Each folding arm of a toy quadcopter has an upper half that holds its motor and rotor shaft.

Datum: x from the hinge axis toward the rotor, z up from the craft's belly.

- Hinge: 5.5 mm journal between flat faces at z 12.4 and 20.7, with a 6 x 1 mm O-ring under the upper one, squeezed to 0.8.
- Motor: 8.5 mm can, x 24.7, z 11 to 31, fitted from below. Two 0.8 mm leads leave its top and must reach the hinge.
- Rotor shaft: 2 mm, x 37.5, in two bushes 3 mm across and 3 long, between z 12.55 and 32.9. The gears tolerate 0.1 mm of error in the 12.8 mm centres.
- Lower half: joint at z 16.8, 1.4 mm screws from below at x 17.9 and 51.6.
- Propeller guard: two notches for it in the pod's outer wall, y 2.6 to 10.2 on either side, z 16.8 to 20.3.
- Load: 15 N sideways at the rotor. The arm stops against walls 6.7 mm to either side of the hinge axis.
- 800,000 a year.

The gear centres decide the construction. Motor seat and shaft tube are in one ABS moulding, so no joint between halves can shift the 12.8 mm.

The can is gripped by three crush ribs and, near its top, by a slotted ring 8.41 mm across. A shoulder stops it at z 31. Above that is room for the leads to turn; two flared channels take them down the tower, and a slotted rib in the beam pinches them.

The bushes sit at the ends of the tube, 17 mm apart between centres, pressed in by only 0.015 mm. That is 0.5% of strain, which ABS can bear for good.

At the hinge, a rib joins the beam's walls to the 7.6 mm hub, because the stop's force enters at the wall. Vents between the spokes of the pod's deck let air in. Solid, the six spokes would be about 3 mm wide and 3 mm deep halfway out, on 1 mm walls: they would add 0.07 g, sink on top and cool slowly. So each has a slot from below, 0.7 mm wide at 5.5 mm from the shaft's axis and 1.5 mm at 12 mm, ending 1 mm under the spoke's top. That leaves 1 mm on either side of it too.

The model, in FreeCAD:

```python
"""Upper arm."""

import math
import FreeCAD as App
import Part
from FreeCAD import Vector

WALL = 1.0
DRAFT = math.tan(math.radians(1))
RIB_DRAFT = math.tan(math.radians(0.6))
SMALL_LENGTH = 5
SMALL_PILOT = 1.1
SMALL_BOSS = 3.0
FORK_HIGH_Z = 20.7
HUB_BORE = 5.7
HUB_D = 7.6
RING_BORE, RING_CORD, RING_GAP = 6, 1, 0.8  # O-ring 6 x 1, squeezed 20%
LEAD = 0.8
LEAD_GRIP = 0.75
ARM_LENGTH = 37.5
BEAM_R, BEAM_LOW_Z, ARM_SEAM_Z, BEAM_HIGH_Z, BEAM_BEVEL = 6.7, 12.4, 16.8, 20.5, 1.2
KNUCKLE_X = 3  # the beam's bevels end here
POD_R = 13.7
POD_BACK_R = 19.2
POD_FLANK = 70
POD_HIGH_Z = 25.6
POD_CORNER = 1.6
FEET_X = (ARM_LENGTH - 19.6, ARM_LENGTH + 14.1)
SPOKE_PITCH, SPOKE_TOP_Z, POCKET_Z = 45, 28, 25
PLINTH_R, PLINTH_Z, TUBE_D, TUBE_HIGH_Z = 4.3, 29.4, 4.9, 32.9
TOWER_R, TOWER_Z, LOBE_R, LOBE_WIDTH, SLOT_WIDTH, SLOT_Z = 5.5, 35, 7, 3.4, 3.2, 28.8
TOWER_DIMPLE = 1.4
GUARD_Y, GUARD_Z = (2.6, 10.2), 20.3
LOWER_TUBE_D, SEAT_LOW_Z, GRIP_Z = 6, 20, 28.3
CHANNEL_R, CHANNEL_WIDTH, ARM_CLIP_X, ARM_CLIP_Z = 5.3, 1.6, 11.5, 19  # the leads' way down the tower, and their clip in the beam
MODULE = 0.4
PINION_TEETH = 9
GEAR_TEETH = 55
MOTOR_X = ARM_LENGTH - MODULE * (PINION_TEETH + GEAR_TEETH) / 2
MOTOR_D = 8.5
MOTOR_LENGTH = 20
MOTOR_Z = 11
GEAR_Z = 7.5
GEAR_HUB_LENGTH = 4.5
SHAFT_D = 2
BUSH_D = 3
BUSH_LENGTH = 3
WASHER = 0.3
MOTOR_PRESS = 0.09
BUSH_PRESS = 0.015  # 0.5% of hoop strain, which ABS bears for good; each bush is shut in between its shoulder in the tube and the propeller's stem above or the gear's washer below
END_FLOAT = 0.25
TUBE_LOW_Z = GEAR_Z + GEAR_HUB_LENGTH + WASHER + END_FLOAT


def polar(r, degrees):
    return r * math.cos(math.radians(degrees)), r * math.sin(math.radians(degrees))


def oblong(x0, x1, y0, y1, r=0):
    return [(x0, y0, r), (x1, y0, r), (x1, y1, r), (x0, y1, r)]


def turned(corners, degrees, about=(0, 0)):
    c, s = polar(1, degrees)
    return [(about[0] + x * c - y * s, about[1] + x * s + y * c, r) for x, y, r in corners]


def placed(shape, place, degrees):
    """Turns a shape about the vertical through the origin, then moves it to its place."""
    return shape.rotated(Vector(0, 0, 0), Vector(0, 0, 1), degrees).translated(Vector(place[0], place[1], 0))


def line(a, b):
    return Part.LineSegment(a, b).toShape()


def arc(a, b, c):
    return Part.Arc(a, b, c).toShape()


def outline(corners, inset=0, z=0):
    """The wire through the corners, moved inward by inset, at height z."""
    if sum(a[0] * b[1] - b[0] * a[1] for a, b in zip(corners, corners[1:] + corners[:1])) < 0:
        corners = corners[::-1]
    points, bends = [Vector(x, y, z) for x, y, _ in corners], []
    for k, p in enumerate(points):
        come, go = (p - points[k - 1]).normalize(), (points[(k + 1) % len(points)] - p).normalize()
        turn, middle = math.atan2(come.cross(go).z, come.dot(go)), Vector(0, 0, 1).cross(come + go).normalize()
        p, side = p + middle * (inset / math.cos(turn / 2)), math.copysign(1, turn)
        r = corners[k][2] and max(corners[k][2] - side * inset, 0.2)
        reach = r * math.tan(abs(turn) / 2)
        bends.append((p - come * reach, p + middle * (side * r * (1 / math.cos(turn / 2) - 1)), p + go * reach, r))
    edges = []
    for before, (a, b, c, r) in zip(bends[-1:] + bends, bends):
        edges += [line(before[2], a)] + ([arc(a, b, c)] if r else [])
    return Part.Wire(edges)


def tapered(shape, levels):
    """Lofts an outline through levels (z, inset): a drafted or bevelled extrusion."""
    sketch = shape if callable(shape) else lambda inset, z: outline(shape, inset, z)
    return Part.makeLoft([sketch(inset, z) for z, inset in levels], True, True)


def upright(corners, z0, z1):
    return Part.Face(outline(corners, 0, z0)).extrude(Vector(0, 0, z1 - z0))


def across(corners, x0, x1):
    """Extrudes a profile (y, z, radius) along x."""
    return upright(corners, x0, x1).rotated(Vector(0, 0, 0), Vector(1, 1, 1), 120)


def round_part(profile, places=((0, 0),)):
    """Revolves a profile of (diameter, z) about the vertical through each place."""
    points = [Vector(d / 2, 0, z) for d, z in profile]
    points += [Vector(0, 0, profile[-1][1]), Vector(0, 0, profile[0][1]), points[0]]
    one = Part.Face(Part.makePolygon(points)).revolve(Vector(0, 0, 0), Vector(0, 0, 1), 360)
    return [one.translated(Vector(x, y, 0)) for x, y in places]


def post(places, d, tip, root):
    """A drafted boss or cored hole, d across at its tip."""
    return round_part([(d, tip), (d + 2 * RIB_DRAFT * abs(root - tip), root)], places)


def rib(corners, tip, root):
    """A drafted rib or pocket, as drawn at its tip."""
    return tapered(corners, [(tip, 0), (root, -RIB_DRAFT * abs(root - tip))])


def lead_clip(place, heading, half, root, floor):
    """A rib across the leads' way, with a slot that pinches two of them and a mouth that leads them in"""
    way = math.copysign(1, floor - root)
    neck, tip = floor + way * 2.1 * LEAD, floor + way * (2.1 * LEAD + 0.5)
    clip = tapered(turned(oblong(-0.45, 0.45, -half, half), heading, place), [(tip, 0), (root, -DRAFT * abs(root - tip))])
    slot = turned(oblong(-0.6, 0.6, -LEAD_GRIP / 2, LEAD_GRIP / 2), heading, place)
    return clip.cut(tapered(slot, [(floor, 0.02), (neck, -0.01), (tip, -0.4)]))


def pod_outline(inset, z):
    r, back, bend = POD_R - inset, POD_BACK_R - inset, POD_CORNER - inset
    flank = 180 - POD_FLANK
    corner = flank + math.degrees(math.acos((r - bend) / (back - bend)))
    centre = Vector(*polar(back - bend, corner))  # of the rounded corner
    half = [Vector(*polar(r, flank)), centre + Vector(*polar(bend, flank)),
            centre + Vector(*polar(bend, (flank + corner) / 2)), Vector(*polar(back, corner))]
    a, b, c, d = [p + Vector(ARM_LENGTH, 0, z) for p in half]
    e, f, g, h = [Vector(p.x, -p.y, p.z) for p in (a, b, c, d)]
    return Part.Wire([arc(e, Vector(ARM_LENGTH + r, 0, z), a), line(a, b), arc(b, c, d),
                      arc(d, Vector(ARM_LENGTH - back, 0, z), h), arc(h, g, f), line(f, e)])


def slot_outline(round_x, square_x, half, inset, z):
    """A strip with one round end."""
    r, way = half - inset, math.copysign(1, round_x - square_x)
    a, b, c = Vector(round_x, -way * r, z), Vector(round_x + way * r, 0, z), Vector(round_x, way * r, z)
    d, e = Vector(square_x, way * r, z), Vector(square_x, -way * r, z)
    return Part.Wire([arc(a, b, c), line(c, d), line(d, e), line(e, a)])


def beam_outline(inset, z):
    return slot_outline(0, MOTOR_X, BEAM_R, inset, z)


def plinth_outline(inset, z):
    return slot_outline(ARM_LENGTH, MOTOR_X, PLINTH_R, inset, z)


ROTOR, MOTOR = (ARM_LENGTH, 0), (MOTOR_X, 0)
FEET = [(x, 0) for x in FEET_X]
SCREW_SEAT_Z = ARM_SEAM_Z - 2.8


def tower_slots():
    slots = []
    for way in (0, 90, 180, 270):
        low, half = SLOT_Z if way else PLINTH_Z + 0.6, SLOT_WIDTH / 2
        profile = [(-half + 0.1, low, half - 0.2), (half - 0.1, low, half - 0.2), (half + 0.2, TOWER_Z + 1, 0), (-half - 0.2, TOWER_Z + 1, 0)]
        slots.append(placed(across(profile, 3, 6), MOTOR, way))
    return slots


def guard_notches():
    return [rib(oblong(ARM_LENGTH + 4, ARM_LENGTH + 16, side * GUARD_Y[0], side * GUARD_Y[1]), GUARD_Z, ARM_SEAM_Z - 1) for side in (-1, 1)]


def spoke_slots():
    """Cores the deck's spokes from below, to a wall's thickness under their sloping tops."""
    low, slope = POCKET_Z - 2, (SPOKE_TOP_Z - POD_HIGH_Z) / (POD_R - PLINTH_R - 0.3)
    ends = []
    for r, half in ((5.5, 0.35), (12, 0.75)):
        top = POD_HIGH_Z + (POD_R - 0.8 - r) * slope - WALL
        foot = half + RIB_DRAFT * (top - low)
        profile = [(-foot, low), (foot, low), (half, top), (-half, top), (-foot, low)]
        ends.append(Part.makePolygon([Vector(r, y, z) for y, z in profile]))
    slot = Part.makeLoft(ends, True, True)
    return [placed(slot, ROTOR, (k + 0.5) * SPOKE_PITCH) for k in range(-3, 3)]


def upper_arm_room(w):
    """The hollow of beam and pod, w inside their outside."""
    beam = tapered(beam_outline, [(ARM_SEAM_Z - 1, w - DRAFT), (BEAM_HIGH_Z - BEAM_BEVEL - 0.4 * w, w + 0.04), (BEAM_HIGH_Z - w, BEAM_BEVEL + 0.4 * w)])
    pod = tapered(pod_outline, [(ARM_SEAM_Z - 1, w - DRAFT), (POCKET_Z - w, w + 8 * DRAFT)])
    return beam.fuse(pod).removeSplitter()


def motor_room():
    """The motor's seat, with crush ribs, a shoulder for its end cap, room over it for the leads to turn, and a flared channel for each"""
    top, grip, ceiling = MOTOR_Z + MOTOR_LENGTH, MOTOR_D - MOTOR_PRESS, TOWER_Z - 1.1
    reach, half = CHANNEL_R + 0.5, CHANNEL_WIDTH / 2
    channel = [(SEAT_LOW_Z - 1, reach + 0.5, half + 0.7), (SEAT_LOW_Z + 1.2, reach + 0.15, half + 0.15), (top + 1.4, reach, half + 0.02), (ceiling - 0.05, reach - 1.2, half)]
    room = round_part([(MOTOR_D + 0.7, ARM_SEAM_Z), (MOTOR_D + 0.6, SEAT_LOW_Z), (MOTOR_D + 0.3, SEAT_LOW_Z + 0.6), (MOTOR_D + 0.12, GRIP_Z - 0.3), (grip, GRIP_Z), (grip, top),
                       (MOTOR_D - 1.3, top), (MOTOR_D - 1.4, ceiling)], [MOTOR])[0]
    for way in (0, 120, 240):  # crush ribs
        room = room.cut(tapered(turned(oblong(grip / 2, 5.5, -0.4, 0.4), way, MOTOR), [(SEAT_LOW_Z, 0.3), (SEAT_LOW_Z + 0.6, 0.01), (GRIP_Z, 0.01)]))
    for way in (-45, 45):
        room = room.fuse(Part.makeLoft([outline(turned(oblong(2, r, -y, y), way, MOTOR), 0, z) for z, r, y in channel], True, True))
    return room.fuse(rib(oblong(MOTOR_X + TOWER_R + 1.2, ARM_LENGTH - 3.2, -2.6, 2.6, 0.6), PLINTH_Z - WALL - 0.1, POCKET_Z - 2))  # cores out the plinth


def make_upper_arm():
    cove = 1.5
    x, z = ARM_LENGTH - POD_BACK_R - cove + 0.1, BEAM_HIGH_Z + cove
    a, b, c = Vector(x, 0, z - cove - 0.5), Vector(x + cove + 0.4, 0, z - cove - 0.5), Vector(x + cove + 0.4, 0, z)
    d, e = Vector(x + cove, 0, z), Vector(x, 0, z - cove)
    middle = Vector(x + cove * math.sqrt(0.5), 0, z - cove * math.sqrt(0.5))
    blend = Part.Face(Part.Wire([line(a, b), line(b, c), line(c, d), arc(d, middle, e), line(e, a)]))
    rotor_axis = Vector(ARM_LENGTH, 0, 0), Vector(0, 0, 1)

    beam = tapered(beam_outline, [(ARM_SEAM_Z, 0), (BEAM_HIGH_Z, 0.06)])
    for side in (-1, 1):
        bevel = [(BEAM_R - BEAM_BEVEL - 1, BEAM_HIGH_Z + 1), (BEAM_R + 1, BEAM_HIGH_Z + 1), (BEAM_R + 1, BEAM_HIGH_Z - BEAM_BEVEL - 1)]
        beam = beam.cut(across([(side * y, z, 0) for y, z in bevel], KNUCKLE_X, ARM_LENGTH))

    arm = tapered(pod_outline, [(ARM_SEAM_Z, 0), (POD_HIGH_Z - 0.4, 9 * DRAFT), (POD_HIGH_Z, 0.55)])
    arm = arm.fuse(round_part([(2 * POD_R - 1.6, POD_HIGH_Z), (2 * PLINTH_R - 1, SPOKE_TOP_Z)], [ROTOR]))
    for k in range(-3, 4):  # pockets between the spokes
        arm = arm.cut(rib(turned([(3.2, 0, 0.3), (12, -3, 0.3), (12.4, 0, 6), (12, 3, 0.3)], k * SPOKE_PITCH, ROTOR), POCKET_Z, PLINTH_Z))
    parts = [beam, blend.rotated(*rotor_axis, -14).revolve(*rotor_axis, 28)]
    parts.append(tapered(plinth_outline, [(POCKET_Z - 0.5, -0.06), (PLINTH_Z - 1.2, 0), (PLINTH_Z, 1.2)]))
    parts += post([ROTOR], TUBE_D, TUBE_HIGH_Z, PLINTH_Z - 1)
    parts += round_part([(2 * TOWER_R + 0.1, POCKET_Z - 0.5), (2 * TOWER_R - 0.4, TOWER_Z - 1), (2 * TOWER_R - 2, TOWER_Z)], [MOTOR])
    for way in (-45, 45):  # lobes over the leads' channels
        parts.append(Part.makeLoft([outline(turned(oblong(2, r, -half, half, 0.5), way, MOTOR), 0, z) for z, r, half in
                     ((POCKET_Z - 0.5, LOBE_R + 0.2, LOBE_WIDTH / 2 + 0.2), (TOWER_Z - 1.4, LOBE_R, LOBE_WIDTH / 2), (TOWER_Z, LOBE_R - 1.3, LOBE_WIDTH / 2 - 0.3))], True, True))
    for part in parts:
        arm = arm.fuse(part)
    arm = arm.removeSplitter()
    arm = arm.cut(round_part([(TOWER_DIMPLE - 0.5, TOWER_Z - 0.15), (TOWER_DIMPLE, TOWER_Z)], [MOTOR]))
    arm = arm.fuse(round_part([(SMALL_BOSS + 0.6, ARM_SEAM_Z), (SMALL_BOSS + 0.45, GUARD_Z + 0.6), (SMALL_BOSS - 0.8, GUARD_Z + 1.3)], FEET[1:]))
    arm = arm.cut(upper_arm_room(WALL))

    # hub, shaft tube, motor seat and screw bosses
    parts = round_part([(HUB_D - 0.3, BEAM_LOW_Z), (HUB_D, BEAM_LOW_Z + 0.3), (HUB_D + 0.15, BEAM_HIGH_Z - 1.6), (10.4, BEAM_HIGH_Z - 1.6), (10.4, BEAM_HIGH_Z - 0.5)])
    parts.append(rib(oblong(2.2, 4.2, 0.8 - BEAM_R, BEAM_R - 0.8), ARM_SEAM_Z, BEAM_HIGH_Z - 0.6))  # carries the stop's force from the wall to the hub
    parts.append(lead_clip((ARM_CLIP_X, 0), 0, 1.8, BEAM_HIGH_Z - WALL / 2, ARM_CLIP_Z))
    parts += post([ROTOR], LOWER_TUBE_D, TUBE_LOW_Z, POCKET_Z - WALL / 2)
    parts += post([MOTOR], 2 * TOWER_R, SEAT_LOW_Z, POCKET_Z - WALL / 2)
    for way in (-45, 45):
        parts.append(rib(turned(oblong(2, LOBE_R, -LOBE_WIDTH / 2 - 0.3, LOBE_WIDTH / 2 + 0.3, 0.5), way, MOTOR), SEAT_LOW_Z, POCKET_Z - WALL / 2))
    parts += post(FEET[:1], SMALL_BOSS, SCREW_SEAT_Z + 1, BEAM_HIGH_Z - WALL / 2)
    parts += post(FEET[1:], SMALL_BOSS, SCREW_SEAT_Z + 1, ARM_SEAM_Z + 0.5)
    parts.append(rib(oblong(FEET_X[1] - 1.9, FEET_X[1] - 1, -1.2, 1.2), ARM_SEAM_Z, POCKET_Z - WALL / 2))
    for part in parts:
        arm = arm.fuse(part)
    arm = arm.removeSplitter()

    cuts = [motor_room()] + tower_slots() + guard_notches() + spoke_slots()
    for k in range(-2, 3):  # vents at the pockets' inner ends
        cuts.append(upright(turned([(3.8, 0, 0.5), (9.2, -1.8, 0.5), (9.2, 1.8, 0.5)], k * SPOKE_PITCH, ROTOR), POCKET_Z - 2, POCKET_Z + 0.1))
    seat, ring = BUSH_D - BUSH_PRESS, FORK_HIGH_Z - RING_GAP
    cuts += round_part([(seat + 0.3, TUBE_LOW_Z), (seat, TUBE_LOW_Z + 0.3), (seat, TUBE_LOW_Z + BUSH_LENGTH), (SHAFT_D + 0.68, TUBE_LOW_Z + BUSH_LENGTH), (SHAFT_D + 0.44, TUBE_HIGH_Z - BUSH_LENGTH),
                        (seat, TUBE_HIGH_Z - BUSH_LENGTH), (seat, TUBE_HIGH_Z - 0.3), (seat + 0.3, TUBE_HIGH_Z)], [ROTOR])
    cuts += round_part([(HUB_BORE, BEAM_LOW_Z), (HUB_BORE + 0.15, ring), (RING_BORE + 2.5 * RING_CORD, ring), (RING_BORE + 2.5 * RING_CORD, BEAM_HIGH_Z)])
    cuts += post(FEET, SMALL_PILOT - 0.05, SCREW_SEAT_Z + SMALL_LENGTH + 0.6, SCREW_SEAT_Z)
    for part in cuts:
        arm = arm.cut(part)
    return arm.removeSplitter()


result = make_upper_arm()
Part.show(result)
```
